- Ends the guide in which a server rail's rear extension telescopes, and keeps the extension from tearing off the rail.
- x from the front post, y from the centreline, z from the rail's back (extension at negative z).
- Rail: 38.8 wide; its side lips end at z 7.45, y 17.4 to 18.4. A moving member fills y ±15.7 inside. The server's chassis passes at z 10.4.
- A guide of the same duty ends at x 457. The extension's rear bracket comes forward to x 498.
- Extension: lipped channel 35.8 wide, z −1.5 to −6.3.
- A 3 mm stop rivet passes at x 490, y 3.5.
- Loads from the extension: 270 N across, 350 N away from the rail.
- Height limit y ±22; 200,000 a year.

Spot welds are poor in peel, and 350 N pulls straight off the rail's back. So the clip goes round the rail: between x 465 and 485 its walls rise past the sides, and from x 471 on they fold over the lips, 0.25 above them. The hooks stop at y 17.1, clear of the moving member. Their slanted fronts help it slide on from the rear.

Before and behind the hooks the same blank folds the other way into a lipped groove, 36 wide inside. The extension has 0.1 a side there, because that play becomes droop at the rear post. The rear run of groove is 10.5 long; with 175 N on each lip, 2.9 from the wall, its lips bend at about 200 MPa in 1.2 mm strip. Its corner sees more: the 270 N also pushes one wall outward, and in the bend between wall and web the two loads make 270 × 2.8 + 175 × 2.1 = 1120 N·mm, about 450 MPa. S355 would yield there, at 355, so the clip is of cold-rolled high-strength low-alloy strip with a yield of 500, which leaves a tenth in hand. This strip wants an inside bend radius of its own thickness, so the bends are 1.2. It also springs back more than S355, and the die overbends the walls to keep the 0.1. A longer run in S355, at the hooks' cost, would not do: the pull reaches the hooks through the flat web between, 33.6 wide. With the pull in the middle of the run, 6.75 behind the hooks, that web sees about 290 MPa; with the hooks ended at x 479 the lever would be 9.75 and the stress about 420.

A progressive die makes it, lips before walls. It is welded to the rail and plated afterwards.

The model, in CadQuery:

```python
"""Edge clip. Hooks over the rail's lips so that the extension cannot peel it off. Its groove carries on that of the guide in front, the stiffener."""

from math import radians, sin
import cadquery as cq

HALF_U = 21.5
T = 1
T_PLATE = 1.2   # high-strength low-alloy strip, yield 500
BEND = 1.2      # inside radius, one thickness for this strip
ROLL_BEND = 0.8
RIVET_HOLE = 3.1
RACE_R = 1.52
WRAP = 30
NOSE = ROLL_BEND + T
MIDDLE_Z = 1.5
SIN = sin(radians(WRAP))
OUTER_BALL_Z = MIDDLE_Z + NOSE + (NOSE + RACE_R) * SIN
INNER_BALL_Z = OUTER_BALL_Z + (2 * RACE_R + T) * SIN
TOP = INNER_BALL_Z + (NOSE + RACE_R) * SIN + NOSE   # the chassis face
STIFFENER_X = (88, 457)
EDGE_CLIP_END = 497
EDGE_TAB = (465, 471, 485)
DEPTH_STOP = (490, 3.5)
GROOVE_Y = 18
GROOVE_Z = -6.6
WALL_Y = 19.7


def channel(x0, x1, wall_y, web_z, lip_z, lip_y):
    """A lipped channel from x0 to x1: wall_y is the inside of its walls, web_z and lip_z its outer faces, lip_y the lips' ends."""
    width, height = 2 * wall_y, abs(lip_z - web_z)
    middle = cq.Workplane("YZ", origin=(x0, 0, (web_z + lip_z) / 2))
    outside = (
        middle.rect(width + 2 * T_PLATE, height)
        .extrude(x1 - x0)
        .edges("|X")
        .fillet(BEND + T_PLATE)
    )
    inside = (
        middle.rect(width, height - 2 * T_PLATE)
        .extrude(x1 - x0)
        .edges("|X")
        .fillet(BEND)
    )
    gap = (
        cq.Workplane("YZ", origin=(x0, 0, lip_z))
        .rect(2 * lip_y, 3 * T_PLATE)
        .extrude(x1 - x0)
    )
    return outside.cut(inside).cut(gap)


x0, x1, (tab0, hook0, tab1) = STIFFENER_X[1], EDGE_CLIP_END, EDGE_TAB

plate = cq.Workplane("XY", origin=(x0, 0, -T_PLATE)).box(
    x1 - x0, 2 * (GROOVE_Y - BEND), T_PLATE, centered=(False, True, False)
)
hooks = channel(tab0, tab1, WALL_Y, -T_PLATE, T + 5.7 + T + T_PLATE, WALL_Y - T - 1.6)

# the hooks' slanted fronts
fronts = (
    cq.Workplane("XZ")
    .polyline([(tab0, 2), (hook0, 6), (hook0, TOP), (tab0, TOP)])
    .close()
    .extrude(HALF_U, both=True)
)
part = plate.union(hooks).cut(fronts)

# lipped groove for the extension channel
for a, b in ((x0, tab0 - 1.5), (tab1 + 1.5, x1)):
    part = part.union(channel(a, b, GROOVE_Y, 0, GROOVE_Z - T_PLATE, GROOVE_Y - T - 3))

result = (
    part.copyWorkplane(cq.Workplane("XY"))
    .pushPoints([DEPTH_STOP])
    .hole(RIVET_HOLE)
)
```
